The live element of a braking resistor: 1,800 ohms ±10%, fed with 800 V DC in pulses, 120 W on average. It is wound on a mica card 38 mm wide and 1 mm thick, with shoulders at x = ±67 from the card's centre. Keep the turns at least 0.5 mm from the shoulders.

A flat terminal lies on the card's upper face at each end. Its inner edge is at x = ±68, it is 7 mm wide along x, and its top is 0.6 mm above the card. At y = 0 there is 3.5 mm of free surface between two rivet heads for joining the wire. Cement and mica cover the turns afterwards and carry their heat away. Temperatures reach 275 °C, so solder is out. One per resistor, 3,000 a year.

Resistance settles the wire. In nichrome of 0.1 mm, 1,800 ohms takes 13.07 m. One turn round the card is 79.7 mm, so that is 164 turns over 132 mm, at a pitch of 0.805 mm, with 0.7 mm between them for cement. A 0.2 mm wire would need four times the length and 656 turns, which would almost touch.

Neighbouring turns differ by only 800/164 = 4.9 V. The price of thin wire is its small mass, under 1 g, so it depends on the cement and mica to take each pulse.

The wire is wound round the card. It advances half a pitch at each edge, so the runs across both faces lie straight and parallel. At each end it bows to the middle, climbs 0.6 mm through two small bends and laps 6 mm onto the terminal, where it is spot welded between the rivet heads.

CAD program (CadQuery, mm):

```python
"""Resistance winding. A flat helix; each end laps onto a terminal, between its eyelets. The upper runs lie at z = 0.
The first turn starts at x = 0, so the card's centre is at x = 66."""

import cadquery as cq

WIDTH = 68
SHEET = 1
SHELL_GAP = 0.2
COVER_W = WIDTH - 2 * (SHEET + SHELL_GAP)
CARD_T = 1
MICA_PLAY = 0.3
MICA_W = COVER_W - 2 * (SHEET + MICA_PLAY)
CREEPAGE = 11.5  # from live metal to earth; 800 V asks for 11.4
EDGE_ROOM = 1  # for the turns, round the card's edges
WOUND_L, WOUND_W = 132, MICA_W - 2 * (CREEPAGE + EDGE_ROOM)
TAG_GAP = 2  # from the end turns to the terminals
TAG_T = 0.6
WIRE_D, TURNS, WIRE_LAP = 0.1, 164, 6
STEP_R = TAG_T / 2  # two such bends lead each end up onto its terminal
BOW_R = TAG_GAP - 2 * STEP_R
PITCH = WOUND_L / TURNS
COIL_H = CARD_T + WIRE_D

edge = WOUND_W / 2
start = cq.Vector(-TAG_GAP - WIRE_LAP, 0, TAG_T)
path = [cq.Edge.makeLine(start, cq.Vector(-TAG_GAP, 0, TAG_T))]


def line_to(x, y, z):
    path.append(cq.Edge.makeLine(path[-1].endPoint(), cq.Vector(x, y, z)))


def arc_to(x, y, z):
    last = path[-1]
    path.append(cq.Edge.makeTangentArc(last.endPoint(), last.tangentAt(1), cq.Vector(x, y, z)))


# down from the first terminal
arc_to(-TAG_GAP + STEP_R, 0, STEP_R)
arc_to(-BOW_R, 0, 0)
arc_to(0, BOW_R, 0)
line_to(0, edge, 0)

for n in range(TURNS):  # round the back edge, under the card and up round the front edge
    x = n * PITCH
    arc_to(x + PITCH / 2, edge, -COIL_H)
    line_to(x + PITCH / 2, -edge, -COIL_H)
    arc_to(x + PITCH, -edge, 0)
    if n < TURNS - 1:
        line_to(x + PITCH, edge, 0)

# up onto the last terminal
line_to(WOUND_L, -BOW_R, 0)
arc_to(WOUND_L + BOW_R, 0, 0)
arc_to(WOUND_L + TAG_GAP - STEP_R, 0, STEP_R)
arc_to(WOUND_L + TAG_GAP, 0, TAG_T)
line_to(WOUND_L + TAG_GAP + WIRE_LAP, 0, TAG_T)

result = (
    cq.Workplane("YZ", origin=start.toTuple())
    .circle(WIRE_D / 2)
    .sweep(cq.Wire.assembleEdges(path), transition="transformed")
)
```
